The belly frame of a towed survey vehicle needs a starboard side member to join its two saddles and carry two thrusters, a sonar array and two keel bars. Take x forward from its aft end and z up from the floor. The upper outer face is upright, 91.5 mm from the centreline; below z 82 the face turns 25 degrees inward to aim the array. All screws are M4. On the upright face: saddles at x 30, 44, 589 and 625, z 97; thruster posts at x 212 and 614, z 120, two screws 10 mm apart along x. On the slope, measured down from z 82: saddles at x 17 and 587, 76 mm down; the 575 x 54 mm array at x 72, 227, 382 and 537, 31 mm down; keel bars of 0.52 kg at x 203, 343, 405 and 545, 77.3 mm down. A thruster gives 50 N and may be pushed with 150 N. Sea water; one a year.

All the interfaces lie on two flat faces with one angle between them, so this is a sheet part: 5052-H32, 3.175 mm (1/8 in) thick, laser cut and bent once by 25 degrees. 3.42 mm is a steel gauge, in which this alloy isn't stocked. The outer faces lie where the brief has them. The inner ones lie 0.245 mm further out than 3.42 mm sheet would put them, so the saddles' designer is asked to bring the saddles' flanks out by as much on each side. On saddles cut for 3.42 mm the rail would sit 0.25 mm further in, which does no harm to the thrusters or the array. The alloy bends well and stands up to the sea, and it is anodised. The bend has a 5 mm inside radius, and the fold stiffens the long strip sideways.

The upright face runs to z 130, which leaves 10 mm above the thruster screws. The slope is 90 mm long, so the keel bars hang just above the floor, where they do most for stability. The slope ends at x 595, but the upright face goes on to x 635 as a nose, because the forward thruster and the last saddle screw need it.

Three slots of 135 x 32 mm behind the array, between its screws, take out about 0.10 kg. The outline's edges are chamfered 0.3 mm on both faces, for hands and for the coating.

CAD program (FreeCAD, mm):

```python
"""Starboard rail, mirrored from the port one.

X runs forward from the vehicle's tail, so the rail's aft end lies at x = 273. Y runs to port from the centreline, Z up from the floor.
"""

import math
import FreeCAD as App
import Part
from FreeCAD import Vector

AXIS_Z = 120
CLEAR = {3: 3.4, 4: 4.5, 5: 5.5, 6: 6.6}
RAIL_Y, RAIL_T, RAIL_TOP, RAIL_KNEE, RAIL_ANGLE, RAIL_SLOPE, RAIL_BEND = 91.5, 3.175, 130, 82, 25, 90, 5  # the sheet is 1/8 in, a stock size of 5052
RAIL_FROM, RAIL_TO, RAIL_SLOPE_TO, RAIL_NOSE_Z = 273, 908, 868, 90
RAIL_EDGE = 0.3  # the outline is chamfered on both faces
RAIL_SCREW_Z, RAIL_SCREW_XS = 97, (303, 317, 862, 898)
SLOPE_SCREW_S, SLOPE_SCREW_XS = 76, (290, 860)
ARRAY_S = 31
ARRAY_SCREW_XS = (345, 500, 655, 810)
ARRAY_WINDOWS, ARRAY_WINDOW = (422.5, 577.5, 732.5), (135, 32)
KEEL_BAR_W = 25.4
KEEL_BAR_XS = (546, 748)
KEEL_BAR_S = RAIL_SLOPE - KEEL_BAR_W / 2
KEEL_SCREW_PITCH = 140
KEEL_SCREW_XS = [x + s * KEEL_SCREW_PITCH / 2 for x in KEEL_BAR_XS for s in (-1, 1)]
DRIVE_X = 482
LIFT_X = 887
PAD_Z = 3
POST_SCREW_X = 5
POST_XS = (DRIVE_X + PAD_Z, LIFT_X)
SIDES = (1, -1)


def drilled(place, out, d, depth, lead=0.0):
    """A hole down from a place, against out, begun lead above it."""
    return Part.makeCylinder(d / 2, depth + lead, place + out * lead, out * -1)


SLOPE_DOWN = Vector(0, -math.sin(math.radians(RAIL_ANGLE)), -math.cos(math.radians(RAIL_ANGLE)))
SLOPE_OUT = Vector(0, -SLOPE_DOWN.z, SLOPE_DOWN.y)
SIDE_OUT = Vector(0, 1, 0)


def on_slope(x, s, depth=0.0):
    """A place on the rail's sloping face, s below the knee and depth under the face."""
    return Vector(x, RAIL_Y, RAIL_KNEE) + SLOPE_DOWN * s - SLOPE_OUT * depth


def on_side(x, z):
    return Vector(x, RAIL_Y, z)


def on_bend(r, angle):
    """A point of the profile's bend, angle degrees below the horizontal."""
    a = math.radians(angle)
    y = RAIL_Y - RAIL_T - RAIL_BEND
    z = RAIL_KNEE + (RAIL_BEND + RAIL_T) * math.tan(math.radians(RAIL_ANGLE / 2))
    return Vector(RAIL_FROM, y + r * math.cos(a), z - r * math.sin(a))


def make_window(x):
    """A slot along the sloping face, centred at x and cut through the sheet."""
    length, width = ARRAY_WINDOW
    r = width / 2
    h = length / 2 - r
    above = -(RAIL_T + 1)
    a, b, c = [on_slope(x + h + dx, ARRAY_S + ds, above) for dx, ds in ((0, -r), (r, 0), (0, r))]
    d, e, f = [on_slope(x - h - dx, ARRAY_S + ds, above) for dx, ds in ((0, r), (r, 0), (0, -r))]
    outline = Part.Wire([
        Part.Arc(a, b, c).toShape(),
        Part.makeLine(c, d),
        Part.Arc(d, e, f).toShape(),
        Part.makeLine(f, a),
    ])
    return Part.Face(outline).extrude(SLOPE_OUT * (-2 * (RAIL_T + 1)))


def make_port_rail():
    top, inner_top = Vector(RAIL_FROM, RAIL_Y, RAIL_TOP), Vector(RAIL_FROM, RAIL_Y - RAIL_T, RAIL_TOP)
    end, inner_end = on_slope(RAIL_FROM, RAIL_SLOPE), on_slope(RAIL_FROM, RAIL_SLOPE, RAIL_T)
    outer = [on_bend(RAIL_BEND + RAIL_T, a) for a in (0, RAIL_ANGLE / 2, RAIL_ANGLE)]
    inner = [on_bend(RAIL_BEND, a) for a in (RAIL_ANGLE, RAIL_ANGLE / 2, 0)]
    across = Part.Wire([
        Part.makeLine(top, outer[0]),
        Part.Arc(*outer).toShape(),
        Part.makeLine(outer[2], end),
        Part.makeLine(end, inner_end),
        Part.makeLine(inner_end, inner[0]),
        Part.Arc(*inner).toShape(),
        Part.makeLine(inner[2], inner_top),
        Part.makeLine(inner_top, top),
    ])
    rail = Part.Face(across).extrude(Vector(RAIL_TO - RAIL_FROM, 0, 0))

    # forward of the slope only the upper part of the side runs on
    rail = rail.cut(Part.makeBox(RAIL_TO - RAIL_SLOPE_TO + 1, 2 * RAIL_Y, RAIL_NOSE_Z, Vector(RAIL_SLOPE_TO, 0, 0)))

    def is_bend_line(edge):
        return edge.BoundBox.XLength > 1 and abs(edge.CenterOfMass.z - RAIL_KNEE) < RAIL_BEND

    def is_corner(edge):
        return math.isclose(edge.Length, RAIL_T, abs_tol=0.01)

    rail = rail.makeChamfer(RAIL_EDGE, [e for e in rail.Edges if not is_bend_line(e) and not is_corner(e)])

    side_places = [on_side(x, RAIL_SCREW_Z) for x in RAIL_SCREW_XS]
    side_places += [on_side(x + s * POST_SCREW_X, AXIS_Z) for x in POST_XS for s in SIDES]
    slope_places = [on_slope(x, SLOPE_SCREW_S) for x in SLOPE_SCREW_XS]
    slope_places += [on_slope(x, ARRAY_S) for x in ARRAY_SCREW_XS]
    slope_places += [on_slope(x, KEEL_BAR_S) for x in KEEL_SCREW_XS]
    cuts = [drilled(p, SIDE_OUT, CLEAR[4], RAIL_T + 1, 1) for p in side_places]
    cuts += [drilled(p, SLOPE_OUT, CLEAR[4], RAIL_T + 1, 1) for p in slope_places]
    cuts += [make_window(x) for x in ARRAY_WINDOWS]
    return rail.cut(cuts)


result = make_port_rail().mirror(Vector(0, 0, 0), Vector(0, 1, 0))
Part.show(result)
```
